Keep drips of resin and fingers off the ball screw of a short vertical axis, while its carriage runs past.

Datum: x along the screw from the inner face of the motor housing; heights from the plane of the two supports' tops.

- Supports: the housing from x = -80 to 0, and an end block from 264 to 284, both 64 mm wide. Each has two M4 threads, at y ±12, at x = -10 and 274.
- A 36 × 30 mm window in the housing's top, its middle at x = -51, must be closed too.
- The carriage passes round the part through a groove 108 mm wide, whose floor is 10 mm below the plane. Screw heads in it reach up to 5 mm below the plane, out to y ±40.5.
- A plate on the carriage sweeps past 6 mm above the plane, over the housing's fixing screws as well.
- Under the part the carriage's web crosses from side to side, from 22 to 10 mm below the plane. It runs on two guide rails at y ±50, whose tops are 35 mm below the plane.
- A light curtain across the machine's opening stops the axis before a hand can reach it.
- No contact anywhere in the travel.
- 120 a year.

Everything happens between 10 mm below the support plane and 6 mm above it, so the part has to be thin and still span 264 mm unsupported. I fold a shallow channel from 1.2 mm 5052-H32 aluminium, which bends to a tight radius without cracking.

It is 104 mm wide, which leaves 2 mm on each side of the groove. The edges reach 7.8 mm below the plane, 2.2 mm clear of the groove's floor, and pass outside the screw heads. They make the sheet nearly thirty times as stiff as a flat strip.

The length is 364 mm, from x = -80 to 284, so one piece also shuts the housing's window. Four 4.5 mm holes take M4 button screws. Their heads end about 3.4 mm above the plane, so the sweeping plate clears them by 2.6 mm.

The cover shields the screw from the front only. At each side 27 mm stays open between its edge and the guide rail, enough for a finger to reach the screw. No fixed cover can shut that gap, because the carriage's web runs through it. There the light curtain alone keeps fingers off the turning screw, so the axis must never run with the curtain bypassed. I ask the designer of the controls to give the curtain's stop no bypass, not even for setting up.

CAD program (FreeCAD, mm):

```python
"""Z cover."""

import FreeCAD as App
import Part
from FreeCAD import Vector

X_STROKE, Y_STROKE, Z_STROKE = 600, 450, 100
CARRIAGE_L = 130
Y_CARRIAGE_L = 260  # of the Y axis; it has no effect on this cover
CARRIAGE_LENGTH = {X_STROKE: CARRIAGE_L, Y_STROKE: Y_CARRIAGE_L, Z_STROKE: CARRIAGE_L}
HOUSING_L = 80
END_L = 20
BUFFER_L = 9
OVERTRAVEL = {X_STROKE: 20, Y_STROKE: 20, Z_STROKE: 8}
HOME = {stroke: CARRIAGE_LENGTH[stroke] / 2 + BUFFER_L + over for stroke, over in OVERTRAVEL.items()}  # middle of the carriage from the housing, at the motor's end of the stroke
COVER_W, COVER_T, COVER_H, COVER_SCREW_Y = 104, 1.2, 9, 12
CLEAR = {3: 3.4, 4: 4.5, 5: 5.5, 6: 6.6, 8: 9}
UP = Vector(0, 0, 1)
SIDES = (-1, 1)


def holes(spots, way, d, depth):
    return [Part.makeCylinder(d / 2, depth, Vector(*p), way) for p in spots]


def rounded_block(x, length, half_width, bottom, top, r):
    """A block along x with its two long top edges rounded."""
    block = Part.makeBox(length, 2 * half_width, top - bottom, Vector(x, -half_width, bottom))
    edges = [e for e in block.Edges if e.BoundBox.XLength > length / 2 and e.CenterOfMass.z > top - 0.01]
    return block.makeFillet(r, edges)


def span(stroke):
    """Clear length between motor housing and end block."""
    return stroke + 2 * HOME[stroke]


stroke = Z_STROKE
start = -HOUSING_L

a, x1 = COVER_W / 2, span(stroke) + END_L

# Folded sheet, inside radius COVER_T; the inner block runs out past the open sides
outer = rounded_block(start, x1 - start, a, COVER_T - COVER_H, COVER_T, 2 * COVER_T)
inner = rounded_block(start - 1, x1 - start + 2, a - COVER_T, COVER_T - COVER_H - 1, 0, COVER_T)
lid = outer.cut(inner)
lid = lid.cut(holes([(x, s * COVER_SCREW_Y, 0) for x in (-END_L / 2, x1 - END_L / 2) for s in SIDES], UP, CLEAR[4], COVER_T))

result = lid.removeSplitter()
Part.show(result)
```
